- Spreads a hold-down force of 200 N over the lid of a carton in a robot's gripper. A foam pad is glued under it.
- Cartons: up to 560 mm across the gripper and 360 mm along it.
- Datum: the axis of the robot's flange, forward positive.
- Above it lies a tray floor from −140 to +124 mm and 456 mm wide. It is clamped together with this piece to two arms, by M6 screws at −100 and +85 mm, 150 mm to either side.
- A fixed upright plate stands 180 mm behind the datum.
- Twelve M12 cap screws with 18 mm heads, on a 125 mm circle about the datum, have to be reached from below through this piece.
- It rides on the arm, so every kilogram counts. 80 a year.

A flat sheet does the job, and since the arm carries it I choose aluminium 5052, laser-cut, with no further machining.

It keeps the tray's length of 264 mm but is 520 mm wide, 32 mm more than the tray on each side. Pad and plate then cover nearly the whole 560 mm of the large carton, and the lid isn't loaded in a narrow strip.

The force hardly stresses it: beyond the screws the plate overhangs 110 mm, which gives under 2 MPa. The 6 mm thickness is there to keep that free edge flat under the glued foam and to survive knocks. The plate weighs 1.9 kg.

The screw heads on their circle span 143 mm, so a 150 mm opening in the middle lets heads and driver through. Four 6.6 mm holes take the M6 screws, and the corners are rounded to 6 mm.

The part in FreeCAD (millimetres):

```python
"""Press plate."""

import FreeCAD as App
import Part
from FreeCAD import Vector

CLEAR = {3: 3.4, 4: 4.5, 5: 5.5, 6: 6.6, 8: 9, 10: 11, 12: 13.5, 16: 17.5, 20: 22, 24: 26}  # ISO 273, medium


def block(x0, x1, y0, y1, z0, z1, corner=0):
    box = Part.makeBox(x1 - x0, y1 - y0, z1 - z0, Vector(x0, y0, z0))
    if corner:
        upright = [e for e in box.Edges if e.BoundBox.ZLength > (z1 - z0) / 2]
        box = box.makeFillet(corner, upright)
    return box


def drilled(d, depth, at=Vector(0, 0, 0)):
    return Part.makeCylinder(d / 2, depth + 2, at - Vector(0, 0, depth + 1))


TRAY_X = (-140, 124)
PRESS_PLATE_T = 6
DRIVER_WAY = 150
PRESS_ARM_YS = (-150, 150)
PRESS_XS = (-100, 85)
PRESS_SPOTS = [Vector(x, y, 0) for x in PRESS_XS for y in PRESS_ARM_YS]
t = PRESS_PLATE_T
hole = CLEAR[6]

plate = block(*TRAY_X, -260, 260, -t, 0, 6)
plate = plate.cut(drilled(DRIVER_WAY, t))
for spot in PRESS_SPOTS:
    plate = plate.cut(drilled(hole, t, spot))

result = plate
Part.show(result)
```
